- Backs a fine wire mesh in the coolant filter of a fuel cell engine. The mesh, 0.2 mm thick with 0.15 mm openings, lies under it, on the upstream side, and is too limp to span the filter alone.
- Datum: middle of the seat, on its ledge. x across, y back, z up.
- Seat: 76 × 53 mm with 15 mm corners; the ledge is 1.6 mm wide.
- Filter head: flat underside at z 13.2, with an outlet opening from y 1.5 to 19.5.
- Two stand-offs, 11 mm high and 7 mm across flats with M4 studs, at x ±28, y −6. The head holds the screen down by them, and fingers lift it out by them.
- Flow: about 220 l/min upward (estimate), to a 38 mm hose. At 0.1 bar it lifts with about 40 N.
- Deionised coolant at 60 to 80 °C, which must stay free of ions.
- One an engine, 300 a year.

- **Material:** 316 stainless, 2 mm thick. It gives off hardly any ions to the coolant, and the stainless mesh can be spot welded to it.
- **Process:** cut by laser, tapped M4 for the stand-offs, and tumbled so that no burr cuts the mesh.
- **Outline:** 75.4 × 52.4 mm, 0.3 mm smaller than the seat all round, so it lifts out easily. The rim is over 3 mm wide, or 2.2 mm in the corners, covers the ledge and pinches the mesh there.
- **Grid:** windows of 12 × 10 mm with 2 mm bars, so the mesh never spans more than 12 mm. The corner windows are rounded to keep the rim whole.
- **Stand-offs:** two of the 20 places stay solid to take their threads.
- **Flow:** the 18 windows open about 2,100 mm², against 1,130 mm² in the hose. The mesh then narrows this further, so the pressure loss has to be tested.

CAD program (CadQuery, mm):

```python
"""Filter screen, drawn in engine position: the brief's datum lies at (185, -53.5, 111.8), and the mesh fills the 0.2 between ledge and screen."""

import cadquery as cq

FILTER_X = (134, 236)
FILTER_Y = (-93, -14)
FILTER_Z = (80, 125)
FILTER_R = 28
FILTER_RIM_Z = FILTER_Z[1]
SCREEN_T = 2
SCREEN_ROOM = 11


def about(middle, size):
    return middle - size / 2, middle + size / 2


SCREEN_SEAT = (FILTER_X[1] - FILTER_X[0] - 2 * 13, FILTER_Y[1] - FILTER_Y[0] - 2 * 13, FILTER_R - 13)
SCREEN_Z = FILTER_RIM_Z - SCREEN_ROOM
SCREEN_PITCH = (14, 12)
SCREEN_POSTS = [(x, (sum(FILTER_Y) - SCREEN_PITCH[1]) / 2) for x in about(sum(FILTER_X) / 2, 4 * SCREEN_PITCH[0])]

size = [pitch - SCREEN_T for pitch in SCREEN_PITCH]
middle = (sum(FILTER_X) / 2, sum(FILTER_Y) / 2, SCREEN_Z - SCREEN_T)


def seat_plate(grow):
    """The outline of the screen's seat, grown and as thick as the screen."""
    length, width, radius = SCREEN_SEAT
    return (
        cq.Workplane("XY", origin=middle)
        .rect(length + 2 * grow, width + 2 * grow)
        .extrude(SCREEN_T)
        .edges("|Z")
        .fillet(radius + grow)
    )


# The windows leave solid pads around the posts
pads = (
    cq.Workplane("XY", origin=(0, 0, SCREEN_Z - 2 * SCREEN_T))
    .pushPoints(SCREEN_POSTS)
    .rect(*SCREEN_PITCH)
    .extrude(4 * SCREEN_T)
)
windows = (
    cq.Workplane("XY", origin=middle)
    .rarray(*SCREEN_PITCH, 5, 4)
    .rect(*size)
    .extrude(SCREEN_T)
    .cut(pads)
    .intersect(seat_plate(-2.5))
)

screen = (
    seat_plate(-0.3)
    .cut(windows)
    .copyWorkplane(cq.Workplane("XY", origin=(0, 0, SCREEN_Z)))
    .pushPoints(SCREEN_POSTS)
    .hole(4, SCREEN_T)
)

result = screen
```
